A 1.04 kg power supply hangs on a 35 mm DIN rail. This part is the fixed half of its rail foot and guides a sprung slider. Heights are from the rail's centre line.

- Rail: 7.5 or 15 mm deep, with lips 1 or 1.5 mm thick. Allow 35.5 mm between upper and lower seats. The lips' front lies 8 mm behind the case.
- The unit tilts onto the upper lip. A pulled wire loads that lip with 80 × 72 / 35.5 = 162 N.
- With the latch shut, the unit must not lift off.
- Case: flat back 53 mm wide, M3 threads 22.3 mm either side of centre at +10 and −40 mm.
- Slider: 30.8 mm wide, 6 mm thick, against the case. Its catch, 17 mm wide, fills −17.75 to −21.55 mm and drops 3.5 mm. Both ends of travel need stops. Its long edges next to the rail are bevelled 1.1 mm. An opening 5.4 mm wide takes the spring and its support; with the latch shut, the opening's lower edge lies at −43.4 mm. Next to the rail that edge has a notch 5 mm wide, 1.1 mm high and 1.6 mm deep.
- Slider spring: 5 mm across, centred 2.7 mm behind the case, supported at −41.8 mm with 28 N.
- 30,000 a year.

The foot stays loaded for years, so it is steel, which does not creep as plastic would. It is stamped from 1.6 mm DC01 and zinc plated. The steel is soft because the hook is folded to an inside radius of 0.8 mm, half the thickness.

That fold gives a 1.6 mm slot, which takes either lip, and its 8° flare lets the unit tilt on. The hook is 28 mm wide and reaches 3.1 mm down. Even with the load at its tip, the bend sees 162 × 3.9 / (28 × 1.6² / 6) = 53 MPa.

Two shoulders folded from the web stand 1 mm below a 35 mm rail. If the unit is lifted they meet the rail with about 2 mm of hook still engaged.

The web and its cheeks form a channel 31.4 mm wide and 6.4 mm deep that guides the slider. A window stops the catch after 3.5 mm. A folded tab carries the spring and is also the upper stop; at 28 N its bend sees 28 × 4.5 / (4.2 × 1.6² / 6) = 70 MPa.

The model, in build123d:

```python
"""Rail bracket.

X runs across, Y from the case's front toward the rail, and Z up from the case's underside.
The case's back is at Y = 113, and the rail's centre line at Z = 62.
"""

from math import cos, radians, sin, tan
from build123d import *

HEIGHT = 124
DEPTH = 113
MID = HEIGHT / 2
M3_CLEAR = 3.4
BACK_W = 53
BACK_SCREWS = [(x, z) for z in (22, 72) for x in (-22.3, 22.3)]
RAIL_RECESS = 35.5
TRAVEL = 3.5
RAIL_TOP, RAIL_BOTTOM = MID + RAIL_RECESS / 2, MID - RAIL_RECESS / 2
BRACKET_T, BRACKET_H, BRACKET_W, BRACKET_ZS, LANCE = 1.6, 8, 34.6, (12, RAIL_TOP - 1), 2.4
FLOOR = DEPTH + BRACKET_H
HOOK_W, HOOK_R, HOOK_LEG, HOOK_FLARE = 28, 0.8, 2.4, 8
SHOULDER_X, SHOULDER_H, LIFT = 10.5, 3.5, 0.5
CATCH_T = 3.8
SEAT_Z, SEAT_W, SEAT_L = 20.2, 4.2, 7.5
CUT = Mode.SUBTRACT


def outline(corners):
    """A face from corners (u, v), or (u, v, radius) where they are rounded."""
    with BuildSketch() as sketch:
        Polygon(*[c[:2] for c in corners], align=None)
        for u, v, r in (c for c in corners if len(c) == 3):
            fillet(sketch.vertices().sort_by_distance((u, v))[0], r)
    return sketch.sketch


def both_sides(right):
    return right + [(-x, *rest) for x, *rest in reversed(right)]


def hairpin(r, opening, fixed, free):
    """Corners of a bow about the origin: its fixed leg runs along v, and its free leg opens toward u."""
    a = radians(opening)
    return [(-r, fixed), (-r, -r / tan(a / 2), r), (r * cos(a) + free * sin(a), free * cos(a) - r * sin(a))]


def folded_strip(r, t, *legs):
    return outline(hairpin(r, *legs) + hairpin(r - t, *legs)[::-1])


def angle(u, v, t, r, up, out):
    """Section of a bend with its heel at (u, v): one leg rises by up, the other runs toward -u by out."""
    way = 1 if up > 0 else -1
    return outline([(u, v, r + t), (u, v + up), (u - t, v + up), (u - t, v + way * t, r), (u - out, v + way * t), (u - out, v)])


SEAT_ROOT, HOOK_ROOT, SHOULDER_ROOT = SEAT_Z - 2 * BRACKET_T, RAIL_TOP - HOOK_R, SHOULDER_X + BRACKET_T
SEAT_WINDOW = [(SEAT_W / 2 + LANCE, z, 0.6) for z in (SEAT_ROOT - 0.8, SEAT_ROOT + SEAT_L + LANCE)]
SHOULDER_ZS = (RAIL_BOTTOM - CATCH_T - TRAVEL + LANCE, RAIL_BOTTOM - LIFT)


def catch_window(x):
    """The window's right half, into which a shoulder's metal reaches as far as x."""
    (low, high), side = SHOULDER_ZS, SHOULDER_ROOT + 0.3
    return [(side, low - LANCE, 0.8), (side, low, 0.8), (x, low), (x, high), (side, high, 0.8), (side, high + LANCE, 0.8)]


t, half, (low, high) = BRACKET_T, BRACKET_W / 2, BRACKET_ZS
with BuildPart() as bracket:
    with BuildSketch(Plane.XY.offset(low)):
        add(outline(both_sides([(half, FLOOR, 2 * t), (half, DEPTH + t, t), (BACK_W / 2, DEPTH + t), (BACK_W / 2, DEPTH),
                                (half - t, DEPTH, 2 * t), (half - t, FLOOR - t, t)])))
    extrude(amount=high - low)
    with BuildSketch(Plane.XZ.offset(-FLOOR)):
        for window in (SEAT_WINDOW, catch_window(SHOULDER_X - t)):
            add(outline(both_sides(window)))
        with Locations((0, sum(SHOULDER_ZS) / 2)):
            Rectangle(2 * SHOULDER_ROOT, SHOULDER_ZS[1] - SHOULDER_ZS[0])
    extrude(amount=t, mode=CUT)
    with BuildSketch(Plane((0, FLOOR + HOOK_R, HOOK_ROOT), (0, 1, 0), (-1, 0, 0))):  # the hook, flared so that the unit can tilt
        add(folded_strip(HOOK_R + t, t, HOOK_FLARE, 1, HOOK_LEG))
    extrude(amount=HOOK_W / 2, both=True)
    with BuildSketch(Plane.XY.offset(SHOULDER_ZS[0])):  # two shoulders under the rail keep it from being lifted off the hook
        add(angle(t - SHOULDER_X, FLOOR - t, t, t, SHOULDER_H + t, 2 * t + 0.5))
        mirror(about=Plane.YZ)
    extrude(amount=SHOULDER_ZS[1] - SHOULDER_ZS[0])
    with BuildSketch(Plane((0, FLOOR, SEAT_Z), (0, 1, 0), (1, 0, 0))):  # the spring's seat
        add(angle(0, 0, t, t, -2 * t - 1, SEAT_L))
    extrude(amount=SEAT_W / 2, both=True)
    with Locations(*[Pos(x, DEPTH, z) * Rot(-90, 0, 0) for x, z in BACK_SCREWS]):
        Hole(M3_CLEAR / 2, 2 * t)

result = bracket.part
```
